- The inner half of a clamp that grips a bought wheel by its five spokes. A cap on the outer side brings the drive: 2.7 N m, 5.5 at peak.
- Datum: the wheel's middle plane; plus is outward.
- Wheel: nave 35 mm across, from -16 to +16 mm. Each spoke is a web, 15 mm wide and 4 mm thick, on the middle plane, with a 3 mm fin that reaches 15 mm to each side.
- Cap: 10 mm thick, inner face at +21 mm. From that face five tongues, 15 mm wide, reach in to +2 mm and press on the spokes' webs. Five M3 x 25 screws come through it on a 57 mm circle, midway between the spokes.
- Fixed parts inside: a bell 34 mm across, which ends at -22.5 mm, and screw heads that end at -30 mm.
- Tyre load goes to the nave's bearings, not to this part.
- Use: indoors. Quantity: 20 a year.

Five spokes leave five gaps, so this hub has five fingers that pass between them and meet the cap. PLA is enough, as each spoke gets only about 5.5 N m / 25 mm / 5 = 44 N at peak. It prints on its inner face with the fingers up.

The hub runs from -29 to +21 mm, which leaves 1 mm to the fixed screw heads. The spokes' webs lie on floors at -2 mm. Narrow slots take the fins, 0.2 mm wider on each side.

One bore of 35.4 mm slips over the nave and clears the fixed bell by 0.7 mm all round.

The body is 59 mm across, and lobes reach out to 72 mm to put material round the screws. Each screw meets a steel nut, slid in from outside, so no thread is cut in plastic. Five 10 mm flutes along the bore save weight.

CAD program (CadQuery, mm):

```python
"""Hub. Its inner face lies on z = 0 and the wheel's middle plane on z = 29; z points outward.

Names in _U are places along the wheel's axis, on a scale that has the middle plane at 144.
"""

import cadquery as cq

WHEEL_U = 144
PLAY = 0.2
M3_HOLE = 3.4
NUT_T, SLOT_W, SLOT_H = 2.4, 5.8, 4
NAVE_D = 35
SPOKES = 5
WEB_W = 15
WEB_T = 4
FIN_T = 3
FIN_HUB = 15
HUB_U, CAP_U, CAP_T = 115, 165, 10
HUB_R, LOBE_R, LOBE_TIP, LOBE_ROOT, HUB_PCD = 29.5, 36, 7, 31, 57
HUB_NUT_U, HUB_SCREW_L, HUB_BEVEL = 154, 25, 3
HUB_FLUTE_D, HUB_FLUTE_PCD, HUB_FLOOR = 10, 37, 4
SPOKE_START = 180 / SPOKES


def spoke_slots(width, floor, top):
    return (
        cq.Workplane("XY", origin=(0, 0, floor))
        .polarArray(LOBE_R / 2, SPOKE_START, 360, SPOKES)
        .box(LOBE_R, width, top - floor, centered=(True, True, False))
    )


def nut_slots(z, reach):
    """Slots for M3 nuts, which slide in along each seat's x and bear on the slot's roof."""
    return (
        cq.Workplane("XY", origin=(0, 0, z + NUT_T - SLOT_H))
        .polarArray(HUB_PCD / 2 + (reach - 3.4) / 2, 0, 360, SPOKES)
        .box(reach + 3.4, SLOT_W, SLOT_H, centered=(True, True, False))
    )


def hub_blank(length):
    lobe = (
        cq.Workplane("XY")
        .polyline([
            (HUB_R - 5, -LOBE_ROOT / 2),
            (LOBE_R, -LOBE_TIP / 2),
            (LOBE_R, LOBE_TIP / 2),
            (HUB_R - 5, LOBE_ROOT / 2),
        ])
        .close()
        .extrude(length)
        .edges("|Z and >X")
        .fillet(4)
    )
    blank = cq.Workplane("XY").circle(HUB_R).extrude(length)
    for k in range(SPOKES):
        blank = blank.union(lobe.rotate((0, 0, 0), (0, 0, 1), 360 * k / SPOKES))
    return blank.faces("<Z").edges().chamfer(HUB_BEVEL)


def make_hub():
    """Five fingers reach between the spokes to the cap."""
    length, web, fin = CAP_U - HUB_U, WHEEL_U - WEB_T / 2 - HUB_U, WHEEL_U - FIN_HUB - HUB_U
    top = cq.Workplane("XY", origin=(0, 0, length))
    r = NAVE_D / 2 + PLAY
    nave = (
        cq.Workplane("XZ")
        .polyline([(0, 0), (r + 1, 0), (r, 1), (r, length - 1), (r + 1, length), (0, length)])
        .close()
        .revolve(360, (0, 0, 0), (0, 1, 0))
    )
    return (
        hub_blank(length)
        .cut(nave)
        .copyWorkplane(top)
        .polarArray(HUB_FLUTE_PCD / 2, 0, 360, SPOKES)
        .hole(HUB_FLUTE_D, length - HUB_FLOOR)  # lighten it
        .cut(spoke_slots(WEB_W + 2 * PLAY, web, length))
        .cut(spoke_slots(FIN_T + 2 * PLAY, fin - PLAY, length))
        .copyWorkplane(top)
        .polarArray(HUB_PCD / 2, 0, 360, SPOKES)
        .hole(M3_HOLE, HUB_SCREW_L + 1 - CAP_T)
        .cut(nut_slots(HUB_NUT_U - HUB_U, 8))
    )


result = make_hub()
```
